- A valve plate that keeps a gas piston from stalling its drive: it opens when the pressure above the piston reaches 3 bar.
- Datum: the piston's flat underside. It has 16 holes of 3.5 mm on a 46 mm circle, to be covered when shut.
- A 40 mm spigot, 5 mm long, stands down from that face and guides the plate.
- A coil spring, 47 mm outside and 41 mm inside, pushes up with 46 N.
- Three stops, 6 mm wide, reach from 24.7 to 26.2 mm from the axis. Their tops are 3 mm below the datum.
- A cylinder of 55 mm bore slides round it all.
- Once open, it must not throttle the holes.
- SF6 with arc products; 10,000 operations.

The holes add up to 154 mm², so 46 N does hold them shut to 3 bar. What is left to choose is a flat ring: laser-cut from stainless sheet, which stands up to the gas, and deburred so that it seats.

Thickness and lift share the 3 mm above the stops. I take 1.5 mm of each. The open edge is then π × 52 × 1.5 = 245 mm², well over the holes.

The 52 mm outside diameter overlaps the holes by 1.25 mm and lands on the stops. It also leaves 252 mm² between plate and cylinder for the gas to leave. The 40.4 mm bore runs freely on the spigot and overlaps the holes by 1.05 mm. Even with the plate pushed fully to one side, 0.85 mm of cover remains. At full lift it is still on its guide.

The part in CadQuery (millimetres):

```python
"""Relief disc, standing on its lower face; when shut, its top at z = 1.5 lies against the piston's underside."""

import cadquery as cq

GUIDE_D = 40
PLATE_D, PLATE_T, PLATE_PLAY = 52, 1.5, 0.4  # outside diameter, thickness, play on the guide's diameter
RELIEF_DISC = (PLATE_D, GUIDE_D + PLATE_PLAY, PLATE_T)


def ring(outer, inner, height):
    return cq.Workplane("XY").circle(outer / 2).circle(inner / 2).extrude(height)


result = ring(*RELIEF_DISC)
```
